An electric screwdriver with a round barrel of 31 mm is held on a moving slide by a split clamp, and this is the half that stays on the slide. From the barrel's axis and the clamp's mid-height, the slide's face lies 27 mm behind, with M4 threads at x 0, heights ±5.5, and fixed 4 mm dowels standing out 6 mm at x ±19.75, height 0; the removable front half is drawn on by M4 screws at x ±19.75, heights ±5.25. The clamp passes on up to 100 N along the axis and 0.39 N m about it, it must let the driver be changed without losing its line, and 300 are made a year.

I mill this half from 6061-T6, with the 31 mm seat cut as part of the outline, so that the seat stands square to the block's ends. It is 49 mm wide and 20 mm high.

The two screws to the slide sit behind the barrel, in the seat itself. Their heads are sunk to 20 mm behind the axis. An M4 head is 4 mm high, so it ends at 16 mm, 0.5 mm clear of the barrel's 15.5, and 7 mm of metal remain under it. The driver's line then stays set by the dowels while the front half is off.

The front face stops 0.5 mm short of the axis, so that the halves grip the barrel before they meet. The threads for the front half are 10 mm deep and leave 2.25 mm to the seat. The dowel holes are reamed 0.02 mm over size, 6.5 mm deep, so the block pulls off its dowels.

The model, in CadQuery:

```python
"""Driver clamp."""

import cadquery as cq

PITCH = {3: 0.5, 4: 0.7, 5: 0.8, 6: 1, 8: 1.25, 10: 1}  # M10 is a fine thread
CORE = {3: 2.5, 4: 3.3, 5: 4.2, 6: 5, 8: 6.8}
CLEAR = {3: 3.4, 4: 4.5, 5: 5.5, 6: 6.6, 8: 9}
HEAD_BORE = {3: 6, 4: 7.5, 5: 9, 6: 10.5, 8: 14}
LEAD_IN = 0.4
PRESS = 0.02  # a reamed seat lies this far under its pin, a slip hole this far over


def grid(firsts, seconds):
    return [(a, b) for a in firsts for b in seconds]


def pair(half, middle=0):
    return (middle - half, middle + half)


FLOOR_DEPTH, FLOOR_T = 30, 8
MOTOR_FACE = -FLOOR_DEPTH - FLOOR_T
GUIDE_12 = dict(rail=(12, 8), block=(13, 27, 45), holes=(20, 20), screw=3, sunk=4.5, pitch=25)  # MGN12
X_LEVEL_Y = 430
ARM_REACH = 30
Z_LEVEL_Y = X_LEVEL_Y - ARM_REACH + MOTOR_FACE
Z_POST_H = 23
PLATE_T = 8
BIT_Y = 275
TOOL_BACK = Z_LEVEL_Y - Z_POST_H - PLATE_T - BIT_Y
TOOL_FACE = TOOL_BACK - PLATE_T
CLAMP_DOWELS = grid([0], pair(19.75))  # z, x
CLAMP_DOWEL_D = 4
SLIDE_BACK = TOOL_FACE - GUIDE_12["block"][0]
SLIDE_FACE = SLIDE_BACK - PLATE_T
BARREL_D = 31
CLAMP_W = 49
CLAMP_H = 20
CLAMP_GAP = 1
CAP_BOLTS, CLAMP_BOLTS, CLAMP_SEAT = grid(pair(19.75), pair(5.25)), grid([0], pair(5.5)), 20


def tap(work, places, size, depth):
    """A blind thread, with the tap drill's hole two pitches deeper."""
    work = work.pushPoints(places).hole(size, depth)
    return work.pushPoints(places).hole(CORE[size], depth + 2 * PITCH[size])


def ream_blind(work, places, d, depth):
    """The drill goes a little deeper than the reamer."""
    work = work.pushPoints(places).cskHole(d, d + 2 * LEAD_IN, 90, depth)
    return work.pushPoints(places).hole(round(d - 0.2, 1), depth + 1.5)


gap_face = cq.Workplane("XZ", origin=(0, CLAMP_GAP / 2, 0))
middle = cq.Workplane("XZ")
slide_face = cq.Workplane("ZX", origin=(0, SLIDE_FACE, 0))

part = (
    cq.Workplane("XY", origin=(0, CLAMP_GAP / 2, 0))
    .box(CLAMP_W, SLIDE_FACE - CLAMP_GAP / 2, CLAMP_H, centered=(True, False, True))
    .cut(cq.Workplane("XY").circle(BARREL_D / 2).extrude(CLAMP_H / 2, both=True))
)
part = tap(part.copyWorkplane(gap_face), CAP_BOLTS, 4, 10)
part = part.copyWorkplane(middle).pushPoints(CLAMP_BOLTS).cboreHole(CLEAR[4], HEAD_BORE[4], CLAMP_SEAT)
part = ream_blind(part.copyWorkplane(slide_face), CLAMP_DOWELS, CLAMP_DOWEL_D + PRESS, 6.5)

result = part
```
